Dirty water leaves a robot scrubber's squeegee through a hole in a flat steel plate. A hose has to be joined to that hole.

- The plate is 5 mm stainless steel, level, with a 32 mm hole. Datum: the hole's centre on the plate's top face.
- The hose has a bore of 38 mm, stretches slightly, and is held by a band clamp.
- It runs to an opening in the frame, 98 mm forward of the datum and 242 mm above it.
- The squeegee lifts and swings by 10° to each side, so the hose bends all the time. It shouldn't kink at the joint.
- Air, water and grit pass through under 18 kPa of suction.
- 200 are needed each year.

To keep the hose from kinking, the joint should point where the hose goes. The frame's opening lies atan(98 / 242) = 22° forward of vertical, so the stub leans forward by 25°.

It is a piece of 40 × 2 tube in stainless steel 304, which welds to the plate and stands the dirty water. The 38 mm hose stretches over 40 mm and seals without a bead. The 36 mm bore surrounds the 32 mm hole completely, so no edge of the tube stands in the flow to catch grit.

One end is sawn square and the other at 25°, to sit flat on the plate. The length is 60 mm on the centre line. On the short side about 50 mm remain, enough for the weld, the hose and its clamp. A bent elbow would cost more and add a place for dirt to settle.

The model, in CadQuery:

```python
"""Suction stub. The origin is the brief's datum, but z runs along the tube, so the level plate lies tilted by 25° here; +y is the rear."""

import math
import cadquery as cq

SUCTION_TILT = 25
SUCTION_L = 60
STUB_TUBE = (40, 2)
sin = lambda degrees: math.sin(math.radians(degrees))
cos = lambda degrees: math.cos(math.radians(degrees))
tilt = lambda origin, degrees: cq.Plane(origin, xDir=(1, 0, 0), normal=(0, sin(degrees), cos(degrees)))

below_plate = (
    cq.Workplane(tilt((0, 0, 0), SUCTION_TILT))
    .rect(2 * STUB_TUBE[0], 2 * STUB_TUBE[0])
    .extrude(-STUB_TUBE[0])
)

stub = (
    cq.Workplane("XY", origin=(0, 0, -20))
    .circle(STUB_TUBE[0] / 2)
    .circle(STUB_TUBE[0] / 2 - STUB_TUBE[1])
    .extrude(SUCTION_L + 20)
    .cut(below_plate)
)

result = stub
```
